- This fork clamps a steering shaft's upper universal joint to the column, close behind the joint.
- From the joint's centre, the column's bolt groove is at 43 mm. The column end has 36 serrations on 17.5 mm.
- One M8 x 1.25 bolt, 17 mm flange, 35 N m, no nut, 12 mm off the column's axis. It must also stop the yoke from pulling off.
- Needle cups of 15.04 mm sit from 12 to 20 mm each side of the centre, on a cross that is 38 mm over its pins and is fitted before them.
- The opposite fork's ears reach 22 mm from the centre. Bend up to 35 degrees.
- Working torque 80 N m, proof torque 200 N m.
- 50,000 a year, in a damp footwell.

With the bolt only 43 mm from the joint, there is hardly any length between fork and clamp. The fork's root is at 25 mm, which clears ears that reach 22 mm, and the yoke ends at 55 mm. That leaves 30 mm of serrated bore.

To let so short a clamp close, the 2 mm slit opens the whole bore and runs on into the base of one ear. It stops 13.6 mm from the joint's centre, with 6.1 mm of steel before the cup seat. The slit's end is a weak spot that may yield locally at 200 N m.

The slit is cut with a 100 mm saw, centred 58 mm from the joint's centre and 45 mm off the column's axis. That leaves 21 mm between the saw's centre and the bolt lug, for the arbor and its collars. For a slit that ends in the same place, the centre of an 80 mm saw would come within about 10 mm of the lug. Such a saw sits on a 22 mm arbor, which takes 11 mm even without collars and would hit the lug.

The yoke is a C45 forging, machined and painted. The bolt lugs grow straight out of that ear, without a neck. The bolt screws into 11 mm of thread, and its edge enters the column's groove. An 18 mm spot face fits the 17 mm flange and leaves a rim on the lug. The ears are 7.5 mm thick, with four stakes behind each cup.

The model, in CadQuery:

```python
"""Column yoke."""

from math import cos, pi, radians, sin, tan
import cadquery as cq

EAR_R, EAR_IN, EAR_OUT, FORK_R = 11.5, 14.5, 22, 4
EASE, EASE_FROM = 1, 3  # each ear's tip is eased inside, so that the cross can swing in
CUP_D, CUP_TOP = 15, 20  # the 15 x 40 steering joint
STAKE_W, STAKE_REACH, STAKE_H, STAKE_ANGLES = 2, 0.8, 0.8, (-160, -20, 20, 160)
SERRATION_D, SERRATION_BORE, SERRATIONS, BORE_CHAMFER = 17.5, 16.5, 36, 1.2
BOLT_D, BOLT_Y, THREAD_MOUTH = 8, -12, 9
BOLT_CLEAR, SEAT_Z = 9, -11.5  # clearance hole and spot face for the bolt's 17 mm flange
COLUMN_SEAT_D = 18
SAW_D, SAW_Y = 100, -45  # the slit's run-out inside; the saw's arbor clears the bolt lug
ROW_PITCH, CLAMP_R = 6, 12.5
DRAFT = 5  # leaves a slight ridge along the dies' parting
length, root, bolt_x, slit, saw_x = 55, 25, 43, 2, 58
rows = [
    *[(EAR_OUT, EAR_OUT, CLAMP_R, 14, 14)] * 4,
    (21.5, EAR_OUT, CLAMP_R, 6, 10), (19, 22.5, CLAMP_R, 3.5, 9), (14.5, 25.5, CLAMP_R, 2.4, 8), (13, 27.5, CLAMP_R, 2, 8),
    *[(CLAMP_R, lug, CLAMP_R, 2, full) for lug, full in ((26.5, 7), (22.5, 5), (15, 3))]]


def half_section(far, near, height, far_fullness, near_fullness):
    """The upper half of a forged section, whose sides lean in from the parting by the draft."""
    points = []
    for step in range(25):
        c, s = cos(step * pi / 24), sin(step * pi / 24)
        width, fullness = (far, far_fullness) if c > 0 else (near, near_fullness)
        size = (abs(c) ** fullness + abs(s) ** fullness) ** (-1 / fullness)
        lean = (1 - (2 / fullness) ** 3) * tan(radians(DRAFT)) * height * s * size
        points.append(((width - lean) * c * size, height * s * size))
    return points


def section(x, row):
    """A whole forged section across the yoke at x."""
    points = half_section(*row)
    upper = [cq.Vector(x, y, z) for y, z in points]
    lower = [cq.Vector(x, y, -z) for y, z in reversed(points)]
    return cq.Wire.assembleEdges(
        [cq.Edge.makeSpline(half, parameters=list(range(25))) for half in (upper, lower)])


def lofted_body(rows):
    """A yoke's solid body: a round nose that becomes the ears, then its rows."""
    *_, height, full, _ = rows[0]
    nose = [(-EAR_R * sin(a), (width, width, height * cos(a), full, full))
            for a in map(radians, (84, 70, 56, 40, 21)) for width in [EAR_OUT * (1 - sin(a) ** (2 * full)) ** (1 / full)]]
    places = nose + [(k * ROW_PITCH, row) for k, row in enumerate(rows)]
    return cq.Workplane(obj=cq.Solid.makeLoft([section(x, row) for x, row in places]))


def forked(body, root):
    """Cuts the fork and both cup seats into a body; four stakes in each ear hold the cup."""
    fork = cq.Workplane("XY").box(2 * root, 2 * EAR_IN, 4 * EAR_OUT).edges("|Z").fillet(FORK_R)
    ease = (
        cq.Workplane("XY")
        .box(2 * EAR_R, 2 * (EAR_IN + EASE), 4 * EAR_OUT)
        .edges("|Z").fillet(FORK_R)
        .translate((-EASE_FROM - EAR_R, 0, 0))
    )
    cups = cq.Workplane("XZ").circle(CUP_D / 2).extrude(1.5 * EAR_OUT, both=True)

    places = [cq.Location((0, 0, 0), (0, 0, 1), angle) * cq.Location((CUP_D / 2, 0, 0)) for angle in STAKE_ANGLES]
    outline = cq.Sketch().push(places).rect(2 * STAKE_REACH, STAKE_W)
    stakes = (
        cq.Workplane("XZ", origin=(0, -CUP_TOP, 0))
        .placeSketch(outline).extrude(STAKE_H)
        .mirror("XZ", union=True)
    )
    punched = (
        cq.Workplane("XZ", origin=(0, -CUP_TOP - STAKE_H, 0))
        .placeSketch(outline).extrude(EAR_OUT - CUP_TOP)
        .mirror("XZ", union=True)
    )
    return body.cut(fork).cut(ease).cut(cups).union(stakes).cut(punched)


def serration():
    """The corners of the clamps' toothed bore."""
    tooth = [(SERRATION_BORE, -0.42), (SERRATION_D, -0.08), (SERRATION_D, 0.08), (SERRATION_BORE, 0.42)]
    return [(d / 2 * cos(a), d / 2 * sin(a))
            for k in range(SERRATIONS) for d, part in tooth for a in [2 * pi * (k + part) / SERRATIONS]]


top, mouth_r = CLAMP_R, SERRATION_BORE / 2 + BORE_CHAMFER
seat_r = COLUMN_SEAT_D / 2

beyond = cq.Workplane("YZ", origin=(length, 0, 0)).rect(100, 100).extrude(20)
bore = cq.Workplane("YZ").polyline(serration()).close().extrude(length)
mouth = (
    cq.Workplane("XY")
    .polyline([(length - mouth_r, 0), (length, mouth_r), (length, 0)]).close()
    .revolve(360, (0, 0, 0), (1, 0, 0))
)
bolt_hole = (
    cq.Workplane("XZ")
    .polyline([(0, -top - 1), (seat_r, -top - 1), (seat_r, SEAT_Z), (BOLT_CLEAR / 2, SEAT_Z), (BOLT_CLEAR / 2, 0),
               (BOLT_D / 2, 0), (BOLT_D / 2, top - (THREAD_MOUTH - BOLT_D) / 2), (THREAD_MOUTH / 2 + 1, top + 1),
               (0, top + 1)]).close()
    .revolve(360, (0, 0, 0), (0, 1, 0))
    .translate((bolt_x, BOLT_Y, 0))
)
saw_cut = (
    cq.Workplane("XY")
    .pushPoints([(saw_x + length / 2, SAW_Y)])
    .slot2D(length + SAW_D, SAW_D)
    .extrude(slit / 2, both=True)
)

result = forked(lofted_body(rows), root).cut(beyond).cut(bore).cut(mouth).cut(bolt_hole).cut(saw_cut)
```
